The screw-down crown of a dive watch needs something to screw onto and seal against. Design that tube; 1,500 a year, in sea water, tested at 25 bar.

Distances are from the case's flank, outward positive.

- Case: a 3.5 H7 hole, 3.2 deep, which goes on 3.4 across to 3.8 deep, its mouth countersunk to 3.7.
- Crown: tapped M4.5 × 0.35 for 1.45 from its underside, then 4.15 bore to a flat floor 2.0 in. Shut, its underside must stand 0.2 off the flank, and tightening it must not pull the tube out. It should release after 2 to 3 turns.
- An O-ring in the crown's floor, in a recess 3.75 across, presses on the tube's end.
- A pipe of 2.63 fixed in the crown slides through. Its inner end travels from -3.5 shut to -1.0 fully out. A second O-ring, 2.5 × 0.5, must keep splashes out along it.

Water pushes the shut crown inward with at most 71 N.

If the crown stops on the tube's own end, tightening only squeezes the tube between thread and end, and the fit in the case feels no pull, only the twist. So the tube stands 2.2 out: 0.2 of gap plus the crown's 2.0 depth.

It is turned from 316, with shank, bore, seal groove and thread in one chucking so that they share an axis. The shank is 3.53 h7 and 3 long, tight in its hole at both ends of the tolerances, with a tapered lead. At the loose end it is only 0.006 tight, and metal on metal can leak at 25 bar, so it is pressed in with anaerobic sealant round the shank, kept out of the bore. The step to 4.5 makes a shoulder that carries the 71 N into the case.

The thread ends at 1.075, so 0.875 is engaged: 2.5 turns. Beyond it a 4.05 nose passes the crown's core.

The bore is 2.73, which still clears the pipe after pressing closes it slightly. The second O-ring's groove, 3.43 across, squeezes it 20%. At 0.7 to 1.4 out, it stays on the pipe even with the crown fully pulled.

The model, in FreeCAD:

```python
"""Crown tube."""

import FreeCAD as App
import Part
from FreeCAD import Vector

CROWN_THREAD, CROWN_PITCH, CROWN_TURNS = 4.5, 0.35, 2.5  # M4.5 x 0.35
CROWN_DEPTH = 2
CROWN_CLEAR = 0.2
TUBE_D, TUBE_IN, TUBE_NOSE_D, TUBE_BORE = 3.53, 3, 4.05, 2.73  # pressing closes the bore by up to 0.04
SEAL_D = 3.43
SEAL_Z = 0.7
SEAL_W = 0.7
TUBE_THREAD_L, TUBE_OUT = CROWN_CLEAR + CROWN_TURNS * CROWN_PITCH, CROWN_CLEAR + CROWN_DEPTH


def section(*points):
    """Half the section of a round piece, from (radius, z) corners."""
    corners = [Vector(r, 0, z) for r, z in points]
    return Part.Face(Part.makePolygon(corners + corners[:1]))


bore, shank, seal = TUBE_BORE / 2, TUBE_D / 2, SEAL_D / 2
tube = section(
    (bore, -TUBE_IN), (shank - 0.1, -TUBE_IN), (shank, 0.3 - TUBE_IN), (shank, 0), (CROWN_THREAD / 2, 0),
    (CROWN_THREAD / 2, TUBE_THREAD_L), (TUBE_NOSE_D / 2, TUBE_THREAD_L), (TUBE_NOSE_D / 2, TUBE_OUT), (bore, TUBE_OUT),
    (bore, SEAL_Z + SEAL_W), (seal, SEAL_Z + SEAL_W), (seal, SEAL_Z), (bore, SEAL_Z),
).revolve(Vector(0, 0, 0), Vector(0, 0, 1), 360)

result = tube
Part.show(result)
```
